A truck's hydraulic tank holds 27 litres and must empty completely through its floor when fitters change the oil. We need the threaded port for that, 150 a year.

- The tank floor is 3 mm steel sheet with a 24.3 mm hole.
- The floor's underside lies 10 mm above a deck plate. The deck has a 36 mm hole under the port, through which the plug is reached.
- The plug is a standard G3/8 screw plug with 12 mm of thread, a 22 mm collar and a sealing ring.
- No oil may stay behind a raised edge inside.
- Pressure is only the oil's own depth, about 0.2 m. The joint must be tight against warm hydraulic oil.

Three millimetres of sheet hold little more than two turns of a G3/8 thread, so the port needs a thicker ring. I turn it from S235 bar, which welds easily to the tank's sheet, and tap it.

A 24 mm spigot, 3 mm long, fills the hole and ends level with the inside of the floor, so nothing dams the last oil. Below the sheet the boss widens to 30 mm. This step sets its depth and gives the weld an edge on the outside. It hangs down 9 mm and stops 1 mm above the deck's top, inside the 10 mm gap. Together, spigot and collar give 12 mm of thread, the full length of the plug. The lower face is still 28 mm wide after its chamfer, so the plug's 22 mm collar and its ring seal on flat metal.

The model, in CadQuery:

```python
"""Drain boss. A G3/8 port, level with the tank's floor. Drawn upside down: z = 0 is the floor's underside, and +z points down to the deck."""

import cadquery as cq

SHEET_3 = 3.04
PIPE_THREAD = {"3/8": (16.66, 1.337), "3/4": (26.44, 1.814)}  # ISO 228: major diameter, pitch
DRAIN_BOSS_D = 30

d, thread = DRAIN_BOSS_D, PIPE_THREAD["3/8"][0]
boss = (
    cq.Workplane("XY")
    .circle(d / 2)
    .extrude(9)
    .faces(">Z")
    .edges()
    .chamfer(1)
    .faces("<Z")
    .workplane()
    .circle((d - 6) / 2)
    .extrude(SHEET_3)
    .faces("<Z")
    .workplane()
    .hole(thread)
)

result = boss
```
